Design the pin on which the wire latch of a pair of pruning shears swings. Stacked from the front, it passes through a wire eye, a steel lug and a second wire eye. Each eye is 1.2 mm thick, 3.8 mm inside and 6.2 mm outside. The lug is 4 mm thick with a 3.6 mm hole. Behind the second eye comes a standard M2.5 washer: 2.7 mm bore, 6 mm outside, 0.5 mm thick.

The latch pulls sideways with 22 N when closed and swings through 55°. Its eyes pinch the lug by their own spring, and that friction is all that parks it, so the pin must never squeeze the stack. It stays in for the life of the tool, in rain and sap. The yearly need is 100,000.

The danger is in the setting: a plain rivet would draw the eyes onto the lug and jam the latch. So this one has a shoulder, 3.5 mm in diameter and 6.9 mm long. Eyes and lug add up to 6.4 mm, which leaves 0.5 mm free whatever the setting force.

The washer rests on the end of the shoulder. A 2.6 mm tail passes through it and is spun down to a head 4 mm across and 0.9 mm high. The step from 3.5 to 2.6 mm takes the force of that.

The domed front head is 6.3 mm across, just enough to cover the 6.2 mm eye, and 2.1 mm high.

Soft C10C steel can be cold-headed and then spun without cracking. Strength is no issue: 22 N on 9.6 mm² is little over 2 MPa. Nickel plating keeps off the rain.

CAD program (CadQuery, mm):

```python
"""Rivet."""

import math

import cadquery as cq

LUG_T = 4
RIVET_D = 3.5
RIVET_HEAD_D = 6.3
RIVET_HEAD_H = 2.1
WIRE = 1.2
RIVET_PLAY = 0.5  # the rivet's shoulder is longer than lug and eyes, so that setting it cannot clamp them
RIVET_GRIP = LUG_T + 2 * WIRE + RIVET_PLAY
TAIL_D, PEEN_D, PEEN_H = 2.6, 4, 0.9  # the tail is spun down on an ISO 7089 M2.5 washer, which lies on the shoulder
BURR_T = 0.5


def rivet_blank(tail):
    """The shoulder rivet before it is set, with the underside of its head at z = 0."""
    end, rim = -RIVET_GRIP - tail, RIVET_HEAD_D / 2
    dome_r = (rim**2 + RIVET_HEAD_H**2) / (2 * RIVET_HEAD_H)
    half = math.asin(rim / dome_r) / 2
    dome_mid = (dome_r * math.sin(half), RIVET_HEAD_H - dome_r * (1 - math.cos(half)))
    return (
        cq.Workplane("XZ")
        .moveTo(0, RIVET_HEAD_H)
        .lineTo(0, end)
        .lineTo(TAIL_D / 2, end)
        .lineTo(TAIL_D / 2, -RIVET_GRIP)
        .lineTo(RIVET_D / 2, -RIVET_GRIP)
        .lineTo(RIVET_D / 2, 0)
        .lineTo(rim, 0)
        .threePointArc(dome_mid, (0, RIVET_HEAD_H))
        .close()
        .revolve(360, (0, 0, 0), (0, 1, 0))
    )


peen = (
    cq.Workplane("XY", origin=(0, 0, -RIVET_GRIP - BURR_T))
    .circle(PEEN_D / 2)
    .extrude(-PEEN_H)
    .faces("<Z")
    .edges()
    .fillet(0.7)
)

result = rivet_blank(BURR_T).union(peen)
```
